The outer arm of a sack manipulator reaches from the elbow to the ropes, 1,320 mm out, and houses the pneumatic lift. With x from the elbow's axis, a saddle clamps its top by six M10 screws on a 92 mm circle round a 56 mm opening and four M8 at x = −56 and 128, y = ±45. The lift goes in from below as one unit. It hangs on three cross walls, 122.8 mm wide, at x = −220, 610 and 1,208, with screws at y = ±37 above, M5 in the first wall and M8 in the others, and one M5 in each side, 117 mm down. The first two may sit 3 mm off either way. A valve at x = 400 needs hand access at both ends, and the cylinder's port faces sideways at x = 1,176, 77 mm down, with hoses leaving the arm beside it. M5 screws through the top hold the valve at (385, −31) and (415, 17), and three hose clips at (378, 37), (156, 20) and (156, 0). The ropes' 6 mm keepers come out sideways at x = 200 and 592, 82 mm down, and a key goes in from each side at x = 468, 123 mm down. The elbow sees 1.0 kN m. Sixty a year.

A lift that enters from below asks for an open underside, so the link is a channel, not a tube: 3 mm S355 sheet, laser cut and folded to 130 x 135 mm and 1,531 mm long. That leaves 124 mm inside, 1.2 mm more than the walls.

The weakest place is the hatch farther from the elbow. Its 76 mm wide opening leaves 54 mm of the top, and at x = 468 a 12 mm key hole in each side ends 6 mm above the lower edge. The section modulus there is about 17,300 mm³, so even the elbow's full 1.0 kN m gives only 58 MPa. The hatch nearer the elbow, less two 6.4 mm holes for the lid's nuts, has about 21,800 mm³. Two such hatches, 120 mm long, reach the valve's ends.

The rear wall has round holes on top and places the drive. The other two have slots with 3 mm of play each way for the cylinder's length. A 30 mm hole meets the port, an oval slot beside it passes the hoses, and small side holes let keys in. All openings are cut flat, before folding.

The part in CadQuery (millimetres):

```python
"""Outer link."""

import cadquery as cq

SIDES = (-1, 1)
STROKE = 450
CLEAR = {4: 4.5, 5: 5.5, 6: 6.6, 8: 9, 10: 11, 12: 13.5, 16: 17.5}
CLINCH_HOLE = 6.4
SPINDLE_2_PCD = 92
PILOT_D = 56
TOP_2, CHANNEL_W, CHANNEL_H, CHANNEL_T, TAIL_X, NOSE_X = 2315, 130, 135, 3, -228, 1303
SADDLE_BOLTS = [(x, side * 45) for x in (-56, 128) for side in SIDES]
COVER_SCREW_Z = 2198
SLOT_X = 1108
SLOT_Z = 2226
SLOT_L = 84
SLOT_H = 32
SHIFT = 3
PORT_HOLE, KEY_HOLE, KEY_HOLE_X = 30, 12, 200
NOSE_HOLE, NOSE_HOLE_AT = 10, (1268, 2278)  # the link hangs on its nose holes to be painted
HATCH_L = 120
HATCH_W = 76
HATCH_OFF = 112
HATCH_SCREW_Y = 46
AXIS_Z = 2238
CYLINDER_X = 620
CYLINDER_L = 128 + STROKE
WALL_T = 20
WALL_SCREW_Y = 37
TAIL_T = 10
RAIL_X, FRONT_X, REAR_X = TAIL_X + 3 + TAIL_T, CYLINDER_X - WALL_T, CYLINDER_X + CYLINDER_L
WALL_X = (RAIL_X - TAIL_T / 2, FRONT_X + WALL_T / 2, REAR_X + WALL_T / 2)
SMALL_PITCH = 80
MID_PITCH = 96
FIXED_X = 536
ANCHOR_X = 468
ANCHOR_H = -SMALL_PITCH / 2
GATE = 6
KEEPER_GAP = 8
KEEPER_H = -5
SHORT_KEEPER_X = FIXED_X + MID_PITCH / 2 + KEEPER_GAP
BOOSTER_X = 400
BOOSTER_SCREWS = [(-15, -31), (15, 17)]
CLIPS_AT = [(378, 37), (156, 20), (156, 0)]


def slot(workplane, d, play):
    """A hole drawn out by the play each way along X."""
    return workplane.slot2D(d + 2 * play, d) if play else workplane.circle(d / 2)


WALL_SCREWS = [(x, side * WALL_SCREW_Y) for x in WALL_X[1:] for side in SIDES]
TAIL_SCREWS = [(WALL_X[0], side * WALL_SCREW_Y) for side in SIDES]
WALL_PLAY = dict(zip(WALL_X, (SHIFT, SHIFT, 0)))  # the rear bulkhead places the lift drive, and the other two walls follow it in slots
HATCHES = [(BOOSTER_X + side * HATCH_OFF, 0) for side in SIDES]
HATCH_SCREWS = [(x, side * HATCH_SCREW_Y) for x, _ in HATCHES for side in SIDES]
CYLINDER_PORT = 22
PORT_X = REAR_X - CYLINDER_PORT

inside = (
    cq.Workplane("XY")
    .box(NOSE_X - TAIL_X, CHANNEL_W - 2 * CHANNEL_T, CHANNEL_H - CHANNEL_T, centered=(False, True, False))
    .translate((TAIL_X, 0, -CHANNEL_H))
    .edges("|X and >Z")
    .fillet(CHANNEL_T)
)
link = (
    cq.Workplane("XY")
    .box(NOSE_X - TAIL_X, CHANNEL_W, CHANNEL_H, centered=(False, True, False))
    .translate((TAIL_X, 0, -CHANNEL_H))
    .edges("|X and >Z")
    .fillet(2 * CHANNEL_T)
    .cut(inside)
)

link = link.cut(cq.Workplane("XY").polarArray(SPINDLE_2_PCD / 2, 0, 360, 6).circle(CLEAR[10] / 2).extrude(-CHANNEL_T))
for d, points in ((PILOT_D, [(0, 0)]), (CLEAR[8], SADDLE_BOLTS), (CLINCH_HOLE, HATCH_SCREWS),
                  (CLEAR[5], CLIPS_AT + [(BOOSTER_X + x, y) for x, y in BOOSTER_SCREWS])):
    link = link.cut(cq.Workplane("XY").pushPoints(points).circle(d / 2).extrude(-CHANNEL_T))
for d, points in ((CLEAR[8], WALL_SCREWS), (CLEAR[5], TAIL_SCREWS)):
    for x, y in points:
        link = link.cut(slot(cq.Workplane("XY").center(x, y), d, WALL_PLAY[x]).extrude(-CHANNEL_T))

for x, play in WALL_PLAY.items():
    link = link.cut(slot(cq.Workplane("XZ").center(x, COVER_SCREW_Z - TOP_2), 6, play).extrude(CHANNEL_W, both=True))
for d, (x, z) in ((KEY_HOLE, (SHORT_KEEPER_X, AXIS_Z + KEEPER_H)), (KEY_HOLE, (KEY_HOLE_X, AXIS_Z + KEEPER_H)),  # the keepers come out through these
                  (KEY_HOLE, (ANCHOR_X, AXIS_Z + ANCHOR_H - GATE)), (NOSE_HOLE, NOSE_HOLE_AT)):
    link = link.cut(cq.Workplane("XZ").center(x, z - TOP_2).circle(d / 2).extrude(CHANNEL_W, both=True))
link = link.cut(cq.Workplane("XZ").center(PORT_X, AXIS_Z - TOP_2).circle(PORT_HOLE / 2).extrude(CHANNEL_W))
link = link.cut(cq.Workplane("XZ").center(SLOT_X, SLOT_Z - TOP_2).slot2D(SLOT_L, SLOT_H).extrude(CHANNEL_W))

link = link.cut(
    cq.Workplane("XY").pushPoints(HATCHES).rect(HATCH_L, HATCH_W).extrude(-CHANNEL_T).edges("|Z").fillet(20)
)

result = link
```
